- Keeps four battery leads on a drone's power board from touching each other or the metal frame. They carry up to 50.4 V and are live whenever the packs are plugged in.
- Datum: the board's top, z = 0, x outward from its middle. The board ends at x = 52.
- Four screw terminals, 10 × 10 × 6 mm, stand at x = 42, y = ±7.5 and ±22.5. A cable lug on each runs outward to x = 62. Its sleeved barrel is 7.5 mm across, with its underside at z = 5.4.
- An aluminium beam passes under the lugs from x = 55 outward, its top at z = 4.
- The board's M3 screws at (45, ±36) can be shared.
- Lugs and terminal screws are fitted from above, after this piece.
- Vibration; inside a closed hull. 600 a year.

Two kinds of contact must be ruled out: lug to lug, if one turns on its screw, and lug to beam. The first needs walls, the second a floor.

Five fins, 1.2 mm thick and 15 mm apart, stand on both sides of every terminal. They run from x = 36 to 64 and rise to 13 mm, just over the sleeved barrels. A turning lug meets a fin before it meets its neighbour. From above everything stays open for the lugs and a screwdriver.

The floor lies between beam and lugs, where there is only 1.4 mm. It is 0.8 mm thick, from z = 4.3 to 5.1, and runs from x = 48 to 71, past the lugs' ends. That leaves 0.3 mm above and below, because powder-printed nylon varies by about 0.3 mm. At the fins' 1.2 mm the floor would have only 0.1 mm to spare on each side, 0.2 mm too little: one that came out thick or high would jam between beam and barrels and could keep a lug from lying flat on its terminal. Past the board's end the fins' lower edges are at z = 4.3 too, so they clear the beam by the same 0.3 mm.

A 2 mm foot at each side goes under a board screw, so no extra fastener is needed. Nylon insulates and is tough in thin walls. With fins above and a step below, the shape suits powder printing at this number, without supports or a mould.

The model, in build123d:

```python
"""Lug guard. Stands on the board under two of its screws: a floor between the lugs and the cross beam, and a fin on each side of every pole."""

from build123d import *

SKIN = 1.1
BELLY_Z = 50
PLATE_T = 1.2
FRAME_Z = 25.7  # from the hull's middle plane down to the frame plate that the beam hangs under; BEAM_TOP and BOARD_Z count from that plane too
M3_HOLE = 3.4
FLOOR_Z = SKIN - BELLY_Z
BEAM_TOP = -FRAME_Z - PLATE_T
BOARD_L = 104
BOARD_T = 2
BOARD_LIFT = 16
BOARD_HOLES = (90, 72)
BOARD_Z = FLOOR_Z + BOARD_LIFT
TERMINAL_PITCH = 15
GUARD_T, GUARD_FINS, GUARD_FLOOR, GUARD_H, GUARD_FOOT, GUARD_PLAY = 1.2, (36, 64), (48, 71), 13, (8, 2), 0.3  # from x, to x; the foot's width and thickness
GUARD_FLOOR_T = 0.8  # thinner than the fins: it leaves the play over the beam and under the lugs' barrels, as the print varies by as much

floor, outer, screw = BEAM_TOP - BOARD_Z - BOARD_T + GUARD_PLAY, 2 * TERMINAL_PITCH, (BOARD_HOLES[0] / 2, BOARD_HOLES[1] / 2)
(fin_from, fin_to), (floor_from, floor_to) = GUARD_FINS, GUARD_FLOOR
with BuildPart() as guard:
    with BuildSketch(*[Plane.XZ.offset(k * TERMINAL_PITCH) for k in range(-2, 3)]) as fin:
        Polygon((fin_from, 0), (BOARD_L / 2, 0), (BOARD_L / 2, floor), (fin_to, floor), (fin_to, GUARD_H), (fin_from, GUARD_H), align=None)
        fillet(fin.vertices().group_by(Axis.Y)[-1], 3)
    extrude(amount=GUARD_T / 2, both=True)
    with Locations((floor_from, 0, floor)):
        Box(floor_to - floor_from, 2 * outer + GUARD_T, GUARD_FLOOR_T, align=(Align.MIN, Align.CENTER, Align.MIN))
    with BuildSketch():
        with Locations(screw):
            Circle(GUARD_FOOT[0] / 2)
            Rectangle(GUARD_FOOT[0], screw[1] - outer, align=(Align.CENTER, Align.MAX))
            Circle(M3_HOLE / 2, mode=Mode.SUBTRACT)
        mirror(about=Plane.XZ)
    extrude(amount=GUARD_FOOT[1], dir=(0, 0, 1))

result = guard.part
```
